This cover on a delivery robot's nose carries the lidar and hides the lid's hinge. From the middle of the hinge axis, the lidar's 71 mm base sits 40 mm ahead and 74 mm up, tipped 8° forward, on three M4 screws (20 mm to either side and 20 mm behind its centre) that also reach a bracket taking its weight; the lidar's cable leaves its base 4 mm ahead of its centre; a long-lens camera looks forward 14 mm up, through a bezel with a 22 mm spigot and a 29 mm rim, seated 106 mm ahead. On the axis lie a 42 mm gearmotor and, from 93 to 107 mm either side, 58 mm hinge blocks, all fitted before the cover is lowered on; the lid's 68 mm knuckles begin at 108 mm, and the nose's skin leaves an opening 216 mm wide that ends 130 mm ahead. It stands in rain and sun, and 150 are needed a year.

The cover has to drop over a finished hinge, so it is a thin shell open below. I mould it in ASA, which stands sunlight, in an aluminium tool that 150 a year can pay for.

Walls are 2.5 mm, 3.3 mm where the column's hood stands 0.8 mm proud under its seam, and 3 mm in the base that continues the nose. The column tapers to a roof 94 mm wide; its R11 edge leaves 72 mm of flat width for the lidar's 71 mm base. Behind the lidar's centre the flat ends at 32 mm, so the base overhangs the rounding there by 4 mm, with a gap of up to 0.7 mm under its rim; the screw holes and the cable hole all lie on the flat. A 66 mm barrel crosses the column on the hinge axis. Its mouths narrow to 60 mm, 1 mm clear of the hinge blocks all round, and their skirts lean 3° so that the tool's halves can shut along them.

The camera sits in a recess that faces forward, across the draw, so one slide forms it, with a ramp below the lens. Outer walls have at least 0.7° of draft, and the barrel's roots R1.5. The screw holes and the 16 mm cable hole in the roof are drilled afterwards, the latter where the sprue stood.

The part in FreeCAD (millimetres):

```python
"""Turret housing. The hinge's axis runs along x at y = -202, z = 566, with its middle at x = 0; -y is forward and z is up."""

import math
import FreeCAD as App
import Part
from FreeCAD import Vector

SIDES = (1, -1)
SEAM_Z = 478
JOINT_Y = -127
LID_FRONT_Y = -216
SHELL = 3
MOULD_WALL = 2.5
MOULD_DRAFT = 0.7
CORNER_R = 1.5
OPEN_EDGE_DRAFT = 3
SIDE_DRAFT = 1.3
NOSE_ROWS = [  # y, half width at the lid's seam, bottom, top, lower and upper corner radius
    (-95, 256.8, 116, 559, 130, 55), (-130, 256, 117, 554, 130, 55), (-170, 255, 119, 544, 130, 55), (-215, 254, 122, 531, 129, 55),
    (-260, 252.5, 128, 519, 124, 55), (-298, 250.5, 141, 509, 114, 55), (-325, 247, 159, 501, 101, 55), (-345, 241, 180, 492, 86, 54),
    (-359, 234, 199, 483, 74, 53), (-369, 226, 216, 474, 64, 52), (-374.5, 219, 228, 467, 56, 51), (-377, 212, 238, 460, 50, 49)]
FRONT_Y = NOSE_ROWS[-1][0]
BEZEL_D = 29
BEZEL_SEAT = 22
HINGE_Y = -202
HINGE_Z = 566
BARREL_D = 66
BARREL_X = 107
BARREL_MOUTH_D, BARREL_MOUTH_X = 60, (95, 105)  # inside the barrel's open ends, and the stretch that blends into them
TURRET_BASE_Y = -331
TURRET_BASE_R = 25
LIDAR_AT = (-242, 640)
LIDAR_TILT = 8
X, Y, Z = Vector(1, 0, 0), Vector(0, 1, 0), Vector(0, 0, 1)
LIDAR = App.Placement(Vector(0, *LIDAR_AT), App.Rotation(X, LIDAR_TILT))
LIDAR_SCREWS, LIDAR_WAY, LIDAR_WAY_D = [(20, 0), (-20, 0), (0, 20)], (0, -4), 16
COLUMN_FOOT, COLUMN_HEAD, COLUMN_R = (104, 122, -256, 490), (94, 110, -11), 42  # width, length, y (and z)
TELE_Z, TELE_POCKET, TELE_FLOOR_Y, TELE_RAMP = 580, (39, 69), -308, (22, 4)  # the ramp under the lens: its width at the top, and how far its foot stands out
CLEAR = {3: 3.4, 4: 4.5, 5: 5.5, 6: 6.6, 8: 9}


def tan(degrees):
    return math.tan(math.radians(degrees))


def pos(x, y, z):
    return App.Placement(Vector(x, y, z), App.Rotation())


def front_plane(y):
    """x and z as drawn, looking from the nose; its normal points toward the nose."""
    return App.Placement(Vector(0, y, 0), App.Rotation(X, 90))


def side_plane(x):
    """y and z as drawn; its normal is +x."""
    return App.Placement(Vector(x, 0, 0), App.Rotation(Vector(1, 1, 1), 120))


def outline(points, radii, place):
    """A closed polygon with rounded corners."""
    spots = [place.multVec(Vector(a, b, 0)) for a, b in points]
    corners = []
    for k, (spot, radius) in enumerate(zip(spots, radii)):
        if not radius:
            corners.append([spot])
            continue
        before = (spots[k - 1] - spot).normalize()
        after = (spots[(k + 1) % len(spots)] - spot).normalize()
        half = before.getAngle(after) / 2
        reach = radius / math.tan(half)
        inward = (before + after).normalize()
        corners.append([spot + before * reach, spot + inward * (radius / math.sin(half) - radius), spot + after * reach])
    edges = []
    for k, corner in enumerate(corners):
        if len(corner) == 3:
            edges.append(Part.Arc(*corner).toShape())
        edges.append(Part.LineSegment(corner[-1], corners[(k + 1) % len(corners)][0]).toShape())
    return Part.Wire(edges)


def both_sides(half):
    """The corners of a shape that is symmetric about its second axis."""
    return half + [(-a, b) for a, b in reversed(half) if a]


def rounded_rectangle(width, length, radius, place):
    return outline(both_sides([(width / 2, -length / 2), (width / 2, length / 2)]), [radius] * 4, place)


def grown(points, amount):
    """A counterclockwise polygon with each side moved outward."""
    moved = []
    for k, (a, b) in enumerate(points):
        spot = Vector(a, b, 0)
        before = (spot - Vector(*points[k - 1], 0)).normalize()
        after = (Vector(*points[(k + 1) % len(points)], 0) - spot).normalize()
        n1, n2 = Vector(before.y, -before.x, 0), Vector(after.y, -after.x, 0)
        spot = spot + (n1 + n2) * (amount / (1 + n1.dot(n2)))
        moved.append((spot.x, spot.y))
    return moved


def drafted(points, radii, place, height, taper):
    """A prism along the place's z that narrows with a positive taper."""
    grow = -height * tan(taper)
    end = outline(grown(points, grow), [r + grow if r else 0 for r in radii], place * pos(0, 0, height))
    return Part.makeLoft([outline(points, radii, place), end], True, True)


def middle(edge):
    return edge.valueAt((edge.FirstParameter + edge.LastParameter) / 2)


def roots(shape, feature):
    """The edges along which a feature runs into a lofted wall."""
    skin = feature.Shells[0]
    return [e for e in shape.Edges if isinstance(e.Curve, Part.BSplineCurve)
            and skin.distToShape(Part.Vertex(middle(e)))[0] < 0.01]


def nose_form(wall=0):
    """The nose as one lofted body."""
    sections = []
    for k, (y, half, low, top, low_r, top_r) in enumerate(NOSE_ROWS):
        behind, ahead = NOSE_ROWS[max(k - 1, 0)], NOSE_ROWS[min(k + 1, len(NOSE_ROWS) - 1)]
        lean = math.atan2((behind[1] - ahead[1]) / 2 + (behind[3] - ahead[3] + ahead[2] - behind[2]) / 4, behind[0] - ahead[0])
        inset, back = wall * math.cos(lean), wall * (1 if y == FRONT_Y else math.sin(lean))
        draft = tan(SIDE_DRAFT) * min(1, (half - NOSE_ROWS[-1][1]) / 35)
        corners = both_sides([(half - inset - (SEAM_Z - low) * draft, low + inset), (half - inset + (top - SEAM_Z) * draft, top - inset)])
        sections.append(outline(corners, [r - inset for r in (low_r, top_r, top_r, low_r)], front_plane(y + back)))
    return Part.makeLoft(sections, True, False, False, 8)


def column_form(wall=0, edge=11):
    """The turret's column: upright, with its top tipped under the lidar."""
    foot = rounded_rectangle(COLUMN_FOOT[0] - 2 * wall, COLUMN_FOOT[1] - 2 * wall, COLUMN_R - wall,
                             pos(0, COLUMN_FOOT[2], COLUMN_FOOT[3] - wall))
    head = rounded_rectangle(COLUMN_HEAD[0] - 2 * wall, COLUMN_HEAD[1] - 2 * wall, COLUMN_R - wall,
                             LIDAR * pos(0, COLUMN_HEAD[2], -max(wall, 0)))
    form = Part.makeLoft([foot, head], True, True)
    top = max(form.Faces, key=lambda f: f.CenterOfMass.z)
    return form.makeFillet(edge - wall, top.Edges)


def barrel_outline(d, x, draft=2 * MOULD_DRAFT):
    """A barrel on the hinge's axis; its skirt runs down from the widest line with draft"""
    foot = d / 2 + (HINGE_Z - SEAM_Z) * tan(draft)
    across, up = d / 2 * math.cos(math.radians(draft)), d / 2 * math.sin(math.radians(draft))
    back, front = Vector(x, HINGE_Y + across, HINGE_Z + up), Vector(x, HINGE_Y - across, HINGE_Z + up)
    front_foot, back_foot = Vector(x, HINGE_Y - foot, SEAM_Z), Vector(x, HINGE_Y + foot, SEAM_Z)
    return Part.Wire([
        Part.Arc(back, Vector(x, HINGE_Y, HINGE_Z + d / 2), front).toShape(),
        Part.LineSegment(front, front_foot).toShape(),
        Part.LineSegment(front_foot, back_foot).toShape(),
        Part.LineSegment(back_foot, back).toShape()])


def tele_pocket():
    """The recess round the long-lens camera, which a slide forms; a ramp fans out from under the lens to its sill."""
    top, foot = TELE_Z - BEZEL_D / 2 - 1, TELE_Z - TELE_POCKET[1] / 2 - 2
    wedge = outline([(TELE_FLOOR_Y, top), (TELE_FLOOR_Y, foot), (TELE_FLOOR_Y - TELE_RAMP[1], foot)], [0] * 3, side_plane(-TELE_POCKET[0]))
    ramp = Part.Face(wedge).extrude(X * (2 * TELE_POCKET[0]))
    fan = both_sides([(TELE_POCKET[0] / 2 + 3, foot), (TELE_RAMP[0] / 2, top)])
    ramp = ramp.common(drafted(fan, [0] * 4, front_plane(TELE_FLOOR_Y), TELE_RAMP[1], 5))
    half, low, high = TELE_POCKET[0] / 2, TELE_Z - 1 - TELE_POCKET[1] / 2, TELE_Z - 1 + TELE_POCKET[1] / 2
    pocket = drafted(both_sides([(half, low), (half, high)]), [9] * 4, front_plane(TELE_FLOOR_Y), 50, -3)
    return pocket.cut(ramp)


def turret_plan():
    """The limits of the turret, which narrow upward."""
    corners = both_sides([(BARREL_X + 0.5, TURRET_BASE_Y), (BARREL_X + 0.5, JOINT_Y)])
    return drafted(corners, [TURRET_BASE_R, 0, 0, TURRET_BASE_R], pos(0, 0, SEAM_Z + 6), 180, MOULD_DRAFT)


def turret_form():
    """The outside: a patch of the nose's top, the column with the seam of its hood, and the hinge's barrel."""
    step, base_tilt, base_z, cove = 0.8, 15, 520, 8
    # the hood lies under its seam, not over it
    edge = [(-340, 523), (-309, 523), (-277, 588), (-236, 616), (-180, 618), (-180, 680), (-340, 680)]
    hood = Part.Face(outline(edge, [0, 10, 60, 40, 0, 0, 0], side_plane(-70))).extrude(X * 140)
    jacket = column_form(-step).cut(hood)
    # the cove at the column's foot
    base = App.Placement(Vector(0, COLUMN_FOOT[2], base_z), App.Rotation(X, base_tilt))
    sections = []
    for angle in (12, 35, 58, 75):
        grow = cove * (1 - math.sin(math.radians(angle))) - 0.9
        height = cove * (1 - math.cos(math.radians(angle))) - 1
        sections.append(rounded_rectangle(COLUMN_FOOT[0] + 2 * grow, COLUMN_FOOT[1] + 3 + 2 * grow, COLUMN_R + grow, base * pos(0, 0, height)))
    collar = Part.makeLoft(sections, True, False, False, 8)

    form = nose_form().cut(Part.makeBox(600, -LID_FRONT_Y, 600, Vector(-300, LID_FRONT_Y, 0)))
    form = form.fuse(jacket).fuse(column_form())
    barrel = Part.Face(barrel_outline(BARREL_D, -BARREL_X - 1)).extrude(X * (2 * (BARREL_X + 1)))
    form = form.fuse(barrel).common(turret_plan())
    form = form.makeFillet(CORNER_R, [e for e in roots(form, barrel) if abs(middle(e).x) < BARREL_X - 5])
    return form.fuse(collar)


def turret_room():
    """The inside, with the pad behind the camera's recess; it runs out through the barrel's mouths."""
    half, back, low = TELE_POCKET[0] / 2 + 2, TELE_FLOOR_Y + 2, TELE_Z - TELE_POCKET[1] / 2 - 4
    pad = drafted(both_sides([(half, -330), (half, back)]), [0] * 4, pos(0, 0, low), 110, -1.5 * MOULD_DRAFT)
    room = column_form(MOULD_WALL).cut(pad)
    inner_d = BARREL_D - 2 * MOULD_WALL
    barrel = Part.Face(barrel_outline(inner_d, -BARREL_MOUTH_X[0])).extrude(X * (2 * BARREL_MOUTH_X[0]))
    room = room.fuse(barrel)
    for s in SIDES:
        mouth = barrel_outline(BARREL_MOUTH_D, s * BARREL_MOUTH_X[1], OPEN_EDGE_DRAFT)
        room = room.fuse(Part.makeLoft([barrel_outline(inner_d, s * BARREL_MOUTH_X[0]), mouth], True, True))
        room = room.fuse(Part.Face(mouth).extrude(X * (s * 40)))
    room = room.cut(Part.makeBox(400, 400, 50, Vector(-200, -400, COLUMN_FOOT[3] - 50)))
    edges = [e for e in roots(room, barrel) if middle(e).z > COLUMN_FOOT[3] + 1 and abs(middle(e).x) < COLUMN_FOOT[0] / 2]
    return room.makeFillet(CORNER_R + MOULD_WALL, edges)


def turret_moulding():
    return turret_form().cut(nose_form(SHELL)).cut(turret_room()).cut(tele_pocket())


turret = turret_moulding()
turret = turret.cut(Part.makeCylinder(BEZEL_SEAT / 2, 5, Vector(0, TELE_FLOOR_Y, TELE_Z), Y))
lidar_down = LIDAR.Rotation.multVec(-Z)
for x, y in LIDAR_SCREWS:
    turret = turret.cut(Part.makeCylinder(CLEAR[4] / 2, 5, LIDAR.multVec(Vector(x, y, 0)), lidar_down))
turret = turret.cut(Part.makeCylinder(LIDAR_WAY_D / 2, 5, LIDAR.multVec(Vector(*LIDAR_WAY, 0)), lidar_down))

result = turret
Part.show(result)
```
